Where a prosthesis's wiring enters and leaves a flexible wrist section, this part must hold the wires so that their slack stays between the two ends, and keep splashes from following them. The wires are twelve, each 0.6 mm thick, lying side by side at 1 mm spacing, and they pass an opening in hard plastic 23 × 3.6 mm with 1.5 mm corner radii and at least 4.9 mm long. The harness arrives finished, with plugs at both ends that are larger than the row of wires is high; 400 are needed a year.

Because the plugs are already on, a closed ring could never be threaded over the wires. The part is therefore cut open at one end and slips on from the side.

It is a flat piece of 2 mm EPDM sheet, well inside the 4.9 mm opening, and laser-cut in one pass. No mould is needed, and the rubber stands moisture.

The outline is 22.9 × 3.5 mm, a close fit in the opening that leaves a film for adhesive. The slot in the middle is 12.4 mm long for a row of wires 11.6 mm wide, but only 0.3 mm high. The 0.6 mm wires spread it by 0.3 mm, which makes the part 3.8 mm high, so the 3.6 mm opening squeezes it by 0.2 mm. A slot 0.45 mm high would leave only 0.05 mm of squeeze, and a hard plastic opening can vary by more than that. A 0.3 mm cut joins the slot to one end. The opening doesn't close this cut, since it is 0.1 mm higher than the part, and 0.4 mm gaps stay open between the wires too. Splashes would get through both, so the cut and the gaps are filled with neutral-cure silicone when the part is bonded in.

The part in CadQuery (millimetres):

```python
"""Cable grommet. Cut open at one end, it slips sideways over the finished harness and grips it. It is bonded into the opening at either end of the wrist section, and neutral-cure silicone fills its cut and the gaps between the wires."""

import cadquery as cq

GLUE = 0.05
HARNESS_WAY = (23, 3.6, 1.5)
GROMMET_T = 2
GROMMET_SLIT = (12.4, 0.3)  # the 0.6 wires spread it, so that the opening squeezes the part by 0.2
GROMMET_CUT = 0.3


def grown(section, by):
    wide, high, radius = section
    return wide + 2 * by, high + 2 * by, radius + by


wide, high, radius = grown(HARNESS_WAY, -GLUE)

grommet = (
    cq.Workplane("XY")
    .box(wide, high, GROMMET_T, centered=(True, True, False))
    .edges("|Z")
    .fillet(radius)
    .faces(">Z")
    .workplane(origin=(0, 0, 0))
    .slot2D(*GROMMET_SLIT)
    .cutThruAll()
    .moveTo(HARNESS_WAY[0] / 2, 0)
    .rect(HARNESS_WAY[0], GROMMET_CUT)
    .cutThruAll()
)

result = grommet
```
